- Fixed axle for an intermediate gear in a robot's wrist; the gear turns on it. Datum: the wrist's middle plane, y outward.
- Inner support: bore Ø45 in an iron casting, 29 mm deep from its face at y 128.
- Outer support: pocket Ø76 in an aluminium cover, from y 176 to 190.
- Between them runs a gear from y 128.2 to 175. Its needle bearing has no inner ring, needs a Ø55 track and is 35 mm wide, centred at y 152.
- Load: 60 kN across the axle at peak torque, at y 152, either way.
- The axle also keeps the gear from moving outward.
- Greased. It must come out from the cover's side for service.
- We need 2,000 a year.

The needles roll straight on this piece, so its surface has to be as hard as a bearing ring. It is turned from 16MnCr5 with stock for grinding, case-hardened, and ground on all three diameters: hardening can swell the head by some 0.08 mm, and its play in the cover is only 0.02 mm.

Held at both ends, it works as a short beam. With 69 mm between the middles of its supports, 60 kN bends it with about 1,020 N m, which is 63 MPa at Ø55. Held in the casting alone, the same load would hang on the Ø45 end.

That end is 45.06 mm, a press fit, and stops 0.5 mm short of the bore's floor. The step to 55 mm seats on the casting's face and sets the depth.

The outer end is a head of Ø75.98, a sliding fit in the cover. It spreads the load over soft aluminium, and its inner face, at y 175.3, holds the gear in with a little play. An M12 thread, 18 mm deep, in the head takes a puller; it is masked in carburizing, since a case-hardened thread is brittle. The press fit grips with about 100 MPa and needs some 50 to 60 kN to draw. An M12 screw of class 8.8 bears only 49 kN, so the puller's screw must be of class 12.9, which bears 82 kN, and a hydraulic cylinder must pull it straight, without twist.

The part in CadQuery (millimetres):

```python
"""Idler axle, drawn along z: its z is the brief's y."""

from math import radians, tan
import cadquery as cq

LEAD_IN = 0.6
SLIP = 0.02
RUN = 0.06
IDLER_BEARING_BORE = 55
PINION_BEARING_WIDTH = 14
IDLER_END = 175
OUTBOARD_Y, AXLE_HEAD = IDLER_END + 1, 76
CHEEK_Y = 128
AXLE_SEAT = 45
AXLE_DEPTH = 29
AXLE_START = CHEEK_Y - AXLE_DEPTH + 0.5
AXLE_END = OUTBOARD_Y + PINION_BEARING_WIDTH - 0.5
HEAD_START = IDLER_END + 0.3

# M12 thread for a puller
SCREW, PITCH, CORE = 12, 1.75, 10.2
THREAD = 18
DRILL_DEPTH = THREAD + 3 * PITCH

seat = (
    cq.Workplane("XY", origin=(0, 0, AXLE_START))
    .circle((AXLE_SEAT + RUN) / 2)
    .extrude(CHEEK_Y - AXLE_START)
    .faces("<Z").edges().chamfer(LEAD_IN)
)

journal = (
    cq.Workplane("XY", origin=(0, 0, CHEEK_Y))
    .circle(IDLER_BEARING_BORE / 2)
    .extrude(HEAD_START - CHEEK_Y)
    .faces("<Z").edges().chamfer(LEAD_IN)
)

head = (
    cq.Workplane("XY", origin=(0, 0, HEAD_START))
    .circle((AXLE_HEAD - SLIP) / 2)
    .extrude(AXLE_END - HEAD_START)
    .faces("<Z or >Z").edges().chamfer(LEAD_IN)
)

# the drill with its point, the thread at its major diameter
r, slope = CORE / 2, 1 / tan(radians(59))
axle_hole = (
    cq.Workplane("XZ", origin=(0, 0, AXLE_END))
    .polyline([
        (0, 0),
        (SCREW / 2, 0),
        (SCREW / 2, -THREAD),
        (r, -THREAD),
        (r, -DRILL_DEPTH),
        (0, -DRILL_DEPTH - r * slope),
    ])
    .close()
    .revolve(360, (0, 0, 0), (0, 1, 0))
)

result = seat.union(journal).union(head).cut(axle_hole)
```
